Two of these carry the indicator head of a flowmeter on its hot steel tube, one above the other. Use the tube's vertical axis and the fixing screw's height as datums.

- Tube: 316, 120.65 mm outside, liquid inside at up to 100 °C.
- Head: its flat back stands 73 mm in front of the tube's axis. An M5 screw, 8 mm right of centre, reaches 7 mm past that plane into your part.
- The head weighs up to 2 kg, and its electronics must stay below 80 °C.
- The head's lower ear ends 8.5 mm below the lower screw. A loose 4.2 kg flange with a 124 mm bore can slide up the tube from below and, as long as it is level, must not strike that ear.

One design should serve both places. Stay within the ear's 32 mm width. It works outdoors, and we need 4,000 a year.

Heat matters more than load here: each mount carries only about 10 N. So it is a narrow block, 14 mm wide and 15.88 mm high, and about 13 mm long from tube to head. In 316 it conducts roughly 15 × 0.000222 / 0.013 = 0.26 W/K.

The same steel as the tube can be welded straight to it. The block is laser-cut from 15.88 mm plate, and the cut outline includes the saddle that fits the tube, so no milling is needed.

The M5 hole is 8.5 mm deep. That takes the screw's 7 mm and leaves over 4 mm of solid metal before the tube and its weld.

The block sits 2.5 mm low on its screw, so it reaches 10.4 mm below it. That is 1.9 mm past the ear, and a level flange meets steel first. The upper mount doesn't need this, but sharing the shape keeps one part.

The model, in OpenSCAD:

```openscad
// Mount. A saddle about the tube's axis; z = 0 is its screw.

$fn = 96;
eps = 0.01;

TUBE_D = 120.65;  // 4 3/4 inch tube
BACK_Y = -73;
MOUNT_W = 14;  // narrow, so that little of the liquid's heat reaches the housing
MOUNT_T = 15.88;
MOUNT_M = 5;
MOUNT_TAP = 8.5;
MOUNT_DROP = 2.5;  // the lower mount reaches past the housing's ear, so that steel stops the sliding flange
SLOT_X = 8;

module tube() {
    cylinder(h = 2 * MOUNT_T, d = TUBE_D, center = true, $fn = 360);
}

module screw() {
    translate([SLOT_X, BACK_Y - eps, 0])
        rotate([-90, 0, 0])
            cylinder(h = MOUNT_TAP + eps, d = MOUNT_M);
}

module mount() {
    difference() {
        translate([SLOT_X - MOUNT_W / 2, BACK_Y, -MOUNT_DROP - MOUNT_T / 2])
            cube([MOUNT_W, -BACK_Y, MOUNT_T]);
        tube();
        screw();
    }
}

mount();
```
